- Job: a cross wall in the trough of a plasma cutting table. It parts two fume zones, ties the sides together and props the slat frames.
- Datum: top of the floor plate, on the trough's centreline.
- Side plates lean outward by 10 degrees; their inner faces are 779 mm from the centreline at the floor and 853 mm at 422 mm up. A rail bar lies on each, its underside 422 mm up and its inner face 815 mm out; the wall's top corners are welded to both bars.
- Slat frames cross the wall at 422 mm up, on 10 mm plates standing 215 and 760 mm to each side; on one wall in three they end on ledges welded to it.
- A fume duct meets each face at the floor and ends 8 mm short of it. It laps over a steel collar welded to that face, 323 mm wide inside and upright to 297 mm, with a gable above.
- Load: 5.5 kN down on the top edge, at most 1.8 kN from one plate. The side plates take it on to the feet; the floor plate, 8 mm thick, bears only ducts and dross trays.
- Hot dross, sparks and dust. The finished base is stress-relieved.
- 120 a year.

The wall has to fill the trough's section, let the duct's air through and carry the slat frames' load out to the side plates. I laser-cut it from 12 mm S235 plate: a trapezium, 422 mm high, that follows the leaning sides so the welds run along close edges. It is painted with the base.

The opening is 310 mm wide and 290 mm high, open at the floor. That leaves 6.5 mm of wall inside each side of the collar for its inner weld, and the upper corners have a 30 mm radius so that no sharp notch sits under the load. The nearest slat frame plates stand 215 mm out and the opening ends at 155 mm, so they press on solid plate. From there the wall carries the load to the side plates as a beam, as the floor plate is no prop. Over the opening 132 mm of its height is left. With the wall held only at its top corners, 853 mm out, the bending moment there is 1.8 kN x 638 mm + 0.95 kN x 93 mm = 1.24 kN m, which gives 36 MPa against a yield of 235 MPa. Where a 10 mm plate crosses the 12 mm edge, 1.8 kN presses with 15 MPa. The top edge stays plain and level, as it is the prop.

The part in CadQuery (millimetres):

```python
"""Bulkhead."""

import math
import cadquery as cq


def tan(degrees):
    return math.tan(math.radians(degrees))


def polar(radius, degrees):
    return radius * math.cos(math.radians(degrees)), radius * math.sin(math.radians(degrees))


BASE_W = 1750
RIM_Z = 795
BOTTOM_Z = 205
LEAN = 10
PLATE, SIDE_T, FLOOR_T = 12, 20, 8  # the sides are the girders under the rail bars; the floor bears only ducts and trays
OPENING_R = 30
BAR_H = 160
SHOULDER = 2
FLOOR_Z = BOTTOM_Z + FLOOR_T
BAND_Z = RIM_Z - BAR_H
SEAT_Y = BASE_W / 2 - SHOULDER
SIDE_TOP_Y = SEAT_Y - polar(SIDE_T, LEAN)[0]
PASSAGE_W, PASSAGE_H = 310, 290


def wall_outline(top):
    """Across the trough, from the floor plate up to the height top."""
    high = top - FLOOR_Z
    foot_y = SIDE_TOP_Y - high * tan(LEAN)
    return [(foot_y, 0), (SIDE_TOP_Y, high), (-SIDE_TOP_Y, high), (-foot_y, 0)]


top = BAND_Z

passage = (
    cq.Workplane("XY")
    .box(2 * PLATE, PASSAGE_W, 2 * PASSAGE_H)
    .edges("|X")
    .fillet(OPENING_R)
)

result = (
    cq.Workplane("YZ")
    .workplane(offset=-PLATE / 2)
    .polyline(wall_outline(top))
    .close()
    .extrude(PLATE)
    .cut(passage)
)
```
